A toe frees this floor lock by pushing a part that is joined to the rear of a swinging link. Positions are from the link's pivot, a left-to-right axis; front is the user's side.

1. The link's rear face is flat, 19 mm behind the pivot, 14 to 35 mm below it and about 32 mm wide.
2. A toe must reach the part to the left and to the right of a pedal 49 mm wide, pushing forward (away from the user) or down. Overall width: 240 mm at most.
3. Freeing takes 980 N mm about the pivot, plus friction. A forward push should stay under 60 N.
4. The link swings 71 degrees, its rear going back and up. The part must then clear 10 mm bolts that hang 38.1 mm behind the pivot and 38.1 mm to each side, ending 17.5 mm above it.
5. Strength: 200 N down, 12 mm from one end.
6. Indoors, mopped floors. We need 20,000 a year.

A single bent bar reaches both sides and gives the toe a round edge. It is 9.5 mm S355, cut, chamfered and bent four times in one plane with one radius of 24 mm, then welded on and zinc plated.

The middle is straight where it lies on the link. From there the legs run 45 mm toward the user while they splay, then turn straight outward to a span of 210 mm. Welded on with the legs dipping 22 degrees, the ends lie 44 mm below the pivot and 18 mm in front of it. The forward push is 980 / 44 = 22 N before friction. A downward push has only the 18 mm lever and is much harder.

The first bends start 25 mm from the middle, so the bar already curves away where the mounting bolts hang.

The strength case gives 200 N x 88 mm / 84 mm³ = 210 MPa, against a yield of 355 MPa.

CAD program (CadQuery, mm):

```python
"""Release rod. Its middle lies along y; the legs reach to -x, the user's side.

The origin is the centre of the middle, which sits 23.75 mm behind the link's
pivot and 27 mm below it. The rod is drawn flat; on the link its legs dip 22 degrees.
"""

from math import cos, radians, sin, tan
import cadquery as cq

ROD_D, ROD_SPAN, ROD_R, ROD_CHAMFER = 9.5, 210, 24, 1
ROD_BACK = 73
ROD_REACH = 45
ROD_SPLAY = 50

knee = ROD_BACK / 2 + ROD_REACH / tan(radians(ROD_SPLAY))

# each bend starts and ends this far from its corner
trim = ROD_R * tan(radians(ROD_SPLAY / 2))
dx = trim * sin(radians(ROD_SPLAY))
dy = trim * cos(radians(ROD_SPLAY))

path = (
    cq.Workplane("XY")
    .moveTo(-ROD_REACH, -ROD_SPAN / 2)
    .lineTo(-ROD_REACH, -knee - trim)
    .tangentArcPoint((-ROD_REACH + dx, -knee + dy), relative=False)
    .lineTo(-dx, -ROD_BACK / 2 - dy)
    .tangentArcPoint((0, -ROD_BACK / 2 + trim), relative=False)
    .lineTo(0, ROD_BACK / 2 - trim)
    .tangentArcPoint((-dx, ROD_BACK / 2 + dy), relative=False)
    .lineTo(-ROD_REACH + dx, knee - dy)
    .tangentArcPoint((-ROD_REACH, knee + trim), relative=False)
    .lineTo(-ROD_REACH, ROD_SPAN / 2)
)

result = (
    cq.Workplane("ZX", origin=(-ROD_REACH, -ROD_SPAN / 2, 0))
    .circle(ROD_D / 2)
    .sweep(path)
    .faces("|Y")
    .edges()
    .chamfer(ROD_CHAMFER)
)
```
